A toy robot's elbow clicks from pose to pose in steps of 20 degrees. This piece makes the click: it sits in the elbow's upper half, may slide but not turn, and a spring presses it against the lower half. Depths in mm from the joint's plane into the upper half.
- Lower half, acetal: 18 ramped dogs with 45 degree flanks, 0.8 high, between radii 7.6 and 9.1. Their tips reach a depth of 0.75. In every pose two of them stand in line with the keyways.
- Upper half: bore 18.6, hub 7.9, and two opposite keyways 3.2 wide that reach 10.35 from the axis and end at a depth of 3.35.
- Spring: 11 outside, wire 0.8, about 9 N from behind.
- It has to hold 0.06 N m and give way to a child's hand, many thousand times.
- 100,000 a year.

The disc must slide back 0.7 mm for each click, and the keyways end at 3.35. With its face at 0.85 and a thickness of 1.5 mm its back is at 2.35, and at 3.05 when lifted. So 0.3 mm is left.

It carries 18 dogs that match those of the lower half. The faces stay 0.9 mm apart, so the dogs seat on their flanks without play. With a friction of 0.1 the joint holds 9 × 8.35 × 1.22 = 92 N mm, half as much again as the 0.06 N m asked.

Two keys, 3 mm wide, reach 10.2 mm from the axis and take the torque. The bore is 8.2 mm and the outside 18.3, both with about 0.15 mm of play all round, so that the disc slides freely.

PA6 is tough and wears well against the acetal dogs. It is a flat moulding with all its dogs in one mould half.

The part in CadQuery (millimetres):

```python
"""Detent disc."""

import math
import cadquery as cq

RUNS = 0.2
DOG, DOG_GAP = 0.8, 0.9  # height of the dogs, and the gap of the two faces when the dogs are seated on their flanks
ELBOW_FACE = 0.05
DETENTS, DETENT_DOGS, DETENT_FLANK, DETENT_THICK = 18, (7.6, 9.1), 45, 1.5
DETENT_KEY = (10.2, 3)


def sin(degrees):
    return math.sin(math.radians(degrees))


def cos(degrees):
    return math.cos(math.radians(degrees))


def polar(radius, degrees, z=0):
    return cq.Vector(radius * cos(degrees), radius * sin(degrees), z)


def add_dogs(body, count, radii, flank, z, way, start):
    """A ring of ramped dogs on the face at z; flank is their angle to the axis."""
    rate, outlines = math.degrees(math.tan(math.radians(flank)) * 2 / sum(radii)), []
    for rise in (0, DOG):
        angle, inner, outer = 90 / count - 0.08 + rate * (DOG_GAP / 2 - rise), radii[0], radii[1] - rise / 5
        corners = ((inner, -1), (outer, -1), (outer, 1), (inner, 1))
        outlines.append(cq.Wire.makePolygon([polar(r, hand * angle, z + way * rise) for r, hand in corners], close=True))
    dog = cq.Solid.makeLoft(outlines, True)
    dogs = cq.Workplane("XY").polarArray(0, start, 360, count).eachpoint(lambda loc: dog.moved(loc))
    return body.union(dogs)


ELBOW_HUB_D, DETENT_FACE = 8, DOG_GAP - ELBOW_FACE

face = cq.Workplane("XY", origin=(0, 0, DETENT_FACE))
disc = (
    face.circle(DETENT_DOGS[1] + 0.05).extrude(DETENT_THICK)
    .union(face.rect(2 * DETENT_KEY[0], DETENT_KEY[1]).extrude(DETENT_THICK))
    .cut(face.circle((ELBOW_HUB_D + RUNS) / 2).extrude(DETENT_THICK))
)

result = add_dogs(disc, DETENTS, DETENT_DOGS, DETENT_FLANK, DETENT_FACE, -1, 180 / DETENTS)
```
